Needed: 120,000 tyres a year for the two driven wheels of a 2 kg indoor cleaning robot, which runs on tiles, wood and short rugs.

Measured from the wheel's axis and from the inner flange of its plastic hub:
- The hub's seat is 16.8 mm wide, 56.2 mm across at the flange and 55.8 mm at the open outer end. The flange is 59 mm across.
- The axis is to run about 32.5 mm above the floor. The robot's weight holds the sprung arm on its upper stop, so a larger tyre lifts the robot; up to a millimetre is allowed, as the roller's blades then still reach the floor.
- The wheel well leaves a radius of 34 mm, and at least 1.3 mm beyond the outer end of the seat.
- Load on the wheel: up to 10.5 N. The floor can pull on the tread with about 9 N, in either direction.
- The tyre must not turn on the hub, and should grip the edge of a rug or sill. It goes on from the outer end during assembly.

Grip on the floor and grip on the hub both call for a soft, elastic ring. A thermoplastic elastomer gives that and can be injection moulded at this volume.

The bore is 54.6 mm at the flange end and tapers with the hub, so the tyre is stretched by about 2.9%. With a modulus near 4 MPa and a wall of about 3.4 x 16.8 mm between the lugs, the ring's tension is about 6.6 N. That presses on the hub with 2π x 6.6 = 41 N in all. At a friction of 0.5 it holds 21 N at the rim when new, against about 10 N needed. The elastomer relaxes, and may lose half its tension in time, which leaves about 10 N. But the floor pulls with 9 N only while the wheel is fully loaded, and that load adds 0.5 x 10.5 = 5 N of grip on the hub, so about 15 N remain. No glue is used.

The outside is 65 mm as moulded. Stretching adds less than 0.8 mm to the radius, which stays inside the 34 mm well and lifts the axis by less than the millimetre allowed.

Two rows of 20 lugs, 1.8 mm high, catch edges. The rows are staggered by half a pitch, so that one row's lugs cover the other's gaps. The mould parts between them, and each row narrows slightly toward its end for release.

CAD program (CadQuery, mm):

```python
"""Tyre. Two staggered rows of lugs; it is stretched on the hub.

z runs outward along the wheel's axis; the face of the hub's flange, where the seat begins, is at z = 3.2.
"""

import math
import cadquery as cq

DRAFT = 0.6
WHEEL_R = 32.5
RIM_D = 56
TYRE_Z = (3.2, 20)
TREAD_LUGS = 20


def polar(r, angle):
    return (r * math.cos(math.radians(angle)), r * math.sin(math.radians(angle)))


def lean(angle):
    return math.tan(math.radians(angle))


def peg(d, root, tip, draft=DRAFT):
    """A round boss, or the pin for a hole: d at its root."""
    high = tip - root
    return cq.Workplane(obj=cq.Solid.makeCone(d / 2, d / 2 - high * lean(draft), high, cq.Vector(0, 0, root)))


(z0, z1), mid, step = TYRE_Z, sum(TYRE_Z) / 2, 360 / TREAD_LUGS


def lugs(end, turn):
    """One row of lugs, from the middle of the tyre to its edge."""
    tread = [
        polar(r, turn + (k + f) * step)
        for k in range(TREAD_LUGS)
        for r, f in (
            (WHEEL_R - 1.8, -0.32),
            (WHEEL_R, -0.22),
            (WHEEL_R, 0),
            (WHEEL_R, 0.22),
            (WHEEL_R - 1.8, 0.32),
        )
    ]
    return (
        cq.Workplane("XY", origin=(0, 0, mid))
        .polyline(tread)
        .close()
        .workplane(offset=end - mid)
        .polyline([(x * 0.995, y * 0.995) for x, y in tread])
        .close()
        .loft(ruled=True)
    )


tyre = lugs(z0, 0).union(lugs(z1, step / 2)).cut(peg(RIM_D * 0.975, z0, z1))

result = tyre
```
